Please design the fixed body of a magnetic fluid rotary feedthrough. Distances run from the vacuum port's face toward the air.

- Port: flat, 185 mm outside, eight M10 bolts on 160 mm, washers 20 mm. You carry the face seal, an O-ring of 119.4 × 3.1 mm.
- An 80 mm rotating sleeve passes through the front.
- Ball bearings, 110 mm outside, 16 mm wide, corners 1 mm, outer ring bore 101 mm: front faces at 5 and 57 mm. They slide in under spring load.
- Between them, from 24 to 52 mm, sit magnetic pole rings of 109.99 mm with 3.1 mm O-rings, concentric with the bearings. They enter from the air side. Your body must not short their field.
- Cover: M115 × 1.5, seats at 78 mm, ends at 90 mm, tightened to 60 N·m.

Steady push toward the port is 2.3 kN, springs included. The front bearing stands in high vacuum, so no gas may be trapped there. 200 a year.

The field rules out magnetic steel and the vacuum rules out porous metal, so I turn this from wrought 304 bar, grind the bore and passivate.

One bore of 110.015 mm takes both bearings and poles, so they are concentric from a single grinding. Reliefs at the shoulder and at the thread give wheel and tool a run-out, and a 3 mm cone up to 111.8 mm eases the O-rings in.

The front bearing rests on a shoulder of 103 mm bore, touching only its outer ring. The metal there is 5 mm thick: 2.3 kN over π × 110 × 5 mm is about 1.3 MPa of shear. Three notches, 1 mm deep, cross the shoulder and vent the corner behind the ring. The 81 mm opening clears the sleeve by 0.5 mm.

The body is 128 mm across, which leaves 6 mm beside the washers and 6.2 mm of wall at the thread relief. The face groove starts at 120 mm, so the O-ring is stretched onto its inner wall, and is 2.4 mm deep for 23% squeeze.

CAD program (CadQuery, mm):

```python
"""Housing."""

import math
import cadquery as cq

FLANGE_D, FLANGE_T = 185, 12
BOLT_CIRCLE, BOLT_HOLE, BOLT_SINK, BOLTS = 160, 12, 12.6, 8
EDGE, LIP = 0.5, 0.2  # chamfers on turned edges, and on the lips of grooves and opening
GROOVE_W = 4.1
GROOVE_DEPTH = 2.4
FACE_GROOVE_D = 120
BEARING_D = 110
ABUTMENT_D = 103  # bore of the shoulder at the front bearing's outer ring
BODY_D, HOUSING_L, FLANGE_FILLET = 128, 90, 1
OPENING_D = 81  # round the sleeve, in front wall and cover
WALL_T, SEAT_Z = 4, 5  # front wall and bearing shoulder
SEAT_D = BEARING_D + 0.015  # ground to +-0.005: outer rings and poles slide in it
THREAD_D = 115
THREAD_L = 9
RELIEF_D, SEAT_RELIEF_D, RELIEF_W = 115.5, 110.6, 3  # run-outs of thread and ground bore
LEAD_IN_D, LEAD_IN_L = 111.8, 3  # eases the pole O-rings into the bore
RELIEF_Z = HOUSING_L - THREAD_L - RELIEF_W  # the step that the cover is tightened against
VENTS, SEAT_VENT_CIRCLE = 3, 69
SEAT_VENT_D = 40


def rims(part, *places):
    """The circular edges at each (diameter, station)."""
    return part.edges("%CIRCLE").filter(
        lambda e: any(math.dist((2 * e.radius(), e.Center().z), place) < 0.001 for place in places)
    )


# half section, as (diameter, station)
profile = [
    (OPENING_D, 0),
    (FACE_GROOVE_D, 0),
    (FACE_GROOVE_D, GROOVE_DEPTH),
    (FACE_GROOVE_D + 2 * GROOVE_W, GROOVE_DEPTH),
    (FACE_GROOVE_D + 2 * GROOVE_W, 0),
    (FLANGE_D, 0),
    (FLANGE_D, FLANGE_T),
    (BODY_D, FLANGE_T),
    (BODY_D, HOUSING_L),
    (THREAD_D, HOUSING_L),
    (THREAD_D, RELIEF_Z + RELIEF_W),
    (RELIEF_D, RELIEF_Z + RELIEF_W),
    (RELIEF_D, RELIEF_Z),
    (LEAD_IN_D, RELIEF_Z),
    (SEAT_D, RELIEF_Z - LEAD_IN_L),
    (SEAT_D, SEAT_Z + RELIEF_W),
    (SEAT_RELIEF_D, SEAT_Z + RELIEF_W),
    (SEAT_RELIEF_D, SEAT_Z),
    (ABUTMENT_D, SEAT_Z),
    (ABUTMENT_D, WALL_T),
    (OPENING_D, WALL_T),
]

housing = (
    cq.Workplane("XZ")
    .polyline([(d / 2, z) for d, z in profile])
    .close()
    .revolve(360, (0, 0, 0), (0, 1, 0))
)
housing = rims(
    housing, (FLANGE_D, 0), (FLANGE_D, FLANGE_T), (BODY_D, HOUSING_L), (THREAD_D, HOUSING_L)
).chamfer(EDGE)
housing = rims(
    housing, (OPENING_D, 0), (FACE_GROOVE_D, 0), (FACE_GROOVE_D + 2 * GROOVE_W, 0)
).chamfer(LIP)
housing = rims(housing, (BODY_D, FLANGE_T)).fillet(FLANGE_FILLET)

# bolt holes, countersunk on both sides of the flange
housing = (
    housing.copyWorkplane(cq.Workplane("XY", origin=(0, 0, FLANGE_T)))
    .polarArray(BOLT_CIRCLE / 2, 180 / BOLTS, 360, BOLTS)
    .hole(BOLT_HOLE)
)
housing = rims(housing, (BOLT_HOLE, 0), (BOLT_HOLE, FLANGE_T)).chamfer((BOLT_SINK - BOLT_HOLE) / 2)

# vents through the bearing shoulder
housing = (
    housing.copyWorkplane(cq.Workplane("XY", origin=(0, 0, SEAT_Z)))
    .polarArray(SEAT_VENT_CIRCLE / 2, 0, 360, VENTS)
    .hole(SEAT_VENT_D, SEAT_Z - WALL_T)
)

result = housing
```
